A satellite receiver with a built-in compass rides on a short mast beside the drone's hub, and needs a seat there. The mast is 12 mm across and ends in a flat top with an M4 thread, 8 mm deep, on its axis. The receiver is 54 mm across and weighs 35 g. Its flat underside, 44 mm across, is held by double-sided tape, so nothing may stand up from the seat. Nothing magnetic near the compass, please. It lives outdoors. We need 100 a year.

The load is 35 g, so tape area and a flat face decide this part. A plain disc does it: 48 mm across, which backs the whole 44 mm tape face and stays hidden under the 54 mm receiver.

I cut it by laser from 6061 sheet, which doesn't disturb the compass. The sheet is 4 mm thick so that one central M4 countersunk screw sinks flush. Its head takes about 2.5 mm; the countersink meets the 4.5 mm hole 2.2 mm down and leaves 1.8 mm of straight hole below. An M4 × 10 screw then reaches 6 mm into the mast's thread. It must be of austenitic stainless steel: it sits right under the compass, and the common alloy steel screw is magnetic and rusts outdoors.

The model, in build123d:

```python
"""Mast platform."""

from collections import namedtuple
from build123d import *

PITCH = {3: 0.5, 4: 0.7, 5: 0.8, 6: 1}  # ISO 261 coarse threads
CLEARANCE = {3: 3.4, 4: 4.5, 5: 5.5, 6: 6.6}  # ISO 273 medium holes
REAM_STOCK, REAM_ROOM = 0.2, 0.6  # the drill is this much smaller than the reamer, and goes this much deeper
PLATFORM_D = 48
PLATFORM_T = 4
LOW = (Align.CENTER, Align.CENTER, Align.MIN)
DOWN = (0, 0, -1)


def aim(point, way):
    """A place at point whose z axis looks along way."""
    return Plane(origin=point, z_dir=way).location


Drilled = namedtuple("Drilled", "at way d depth kind blind", defaults=("drill", False))


def drill(holes):
    for d, depth, kind, blind in dict.fromkeys(hole[2:] for hole in holes):
        with Locations(*[aim(hole.at, hole.way) for hole in holes if hole[2:] == (d, depth, kind, blind)]):
            Cylinder((CLEARANCE[d] if kind == "sink" else d) / 2, depth, align=LOW, mode=Mode.SUBTRACT)
            if kind == "sink":
                Cone(1.12 * d, d / 2, 0.62 * d, align=LOW, mode=Mode.SUBTRACT)
            if kind == "tap" and blind:
                Cylinder((d - PITCH[d]) / 2, depth + 2 * PITCH[d], align=LOW, mode=Mode.SUBTRACT)
            if kind == "ream" and blind:
                Cylinder(round(d - REAM_STOCK, 1) / 2, depth + REAM_ROOM, align=LOW, mode=Mode.SUBTRACT)


PLATFORM_HOLES = [Drilled((0, 0, PLATFORM_T), DOWN, 4, PLATFORM_T, "sink")]

with BuildPart() as platform:
    Cylinder(PLATFORM_D / 2, PLATFORM_T, align=LOW)
    drill(PLATFORM_HOLES)

result = platform.part
```
